- Carries a laser scanner under a deck plate so that it looks up through the deck. A fitter must be able to level and change it from below.
- Datum: the scanner's vertical axis.
- Scanner: 76 mm diameter, 190 g, four M3 threads 7 mm deep in its foot on a 56 mm circle, at 45 degrees to straight ahead, two cables, 3 and 4 mm thick, from the middle of the foot.
- Deck above: an 80 mm opening and three tapped M4 holes evenly spaced on a 96 mm circle, one of them straight behind the axis. Levelling washers, 9 mm across and 0.8 mm thick, go between deck and part.
- Floor plate below: a round window of 116 mm, through which scanner and part pass together.
- The scan plane must stay steady while the robot drives over small edges.
- Indoors, open to dust from the floor.
- Quantity: 150 a year.

A flat disc is enough, because every interface lies on a circle about one axis. The window allows 116 mm and the washers reach out to 105 mm, so 110 mm supports them fully and still passes the window with 3 mm all round.

I cut it by laser from 3 mm mild steel and zinc it. The scanner weighs under 2 N, so the thickness serves stiffness and the screws: an M3 x 8 leaves 5 mm in the scanner's 7 mm thread and cannot bottom out.

Four 3.4 mm holes take the scanner and three 4.5 mm holes the deck screws. Three points always seat without rocking, and one extra 0.8 mm washer tilts the scanner by 0.8/72, or 0.6 degrees. A 16 mm hole in the middle lets both cables out. All seven screws are turned from below.

CAD program (FreeCAD, mm):

```python
"""Scanner plate."""

import math
import FreeCAD as App
import Part
from FreeCAD import Vector

CLEAR = {3: 3.4, 4: 4.5, 5: 5.5, 6: 6.6, 8: 9}  # clearance holes


def circle(centre, d, count, start=0):
    return [(centre[0] + d / 2 * math.cos(a), centre[1] + d / 2 * math.sin(a)) for k in range(count) for a in [math.radians(start + 360 * k / count)]]


SCANNER_PLATE = (110, 3)
SCANNER_PCD = 56
SCANNER_LEAD_D = 16
SCANNER_SCREWS, SHIM_SCREWS = circle((0, 0), SCANNER_PCD, 4, 45), circle((0, 0), 96, 3, 90)


def pierced(outline, *rows):
    """An outline with rows of (diameter, places) cut out of it. All are plain holes."""
    holes = [Part.Face(Part.Wire(Part.makeCircle(d / 2, Vector(x, y, 0)))) for d, places in rows for x, y in places]
    return outline.cut(holes).Faces[0]


blank = Part.Face(Part.Wire(Part.makeCircle(SCANNER_PLATE[0] / 2)))
plate = pierced(blank, (SCANNER_LEAD_D, [(0, 0)]), (CLEAR[3], SCANNER_SCREWS), (CLEAR[4], SHIM_SCREWS)).extrude(Vector(0, 0, SCANNER_PLATE[1]))

result = plate
Part.show(result)
```
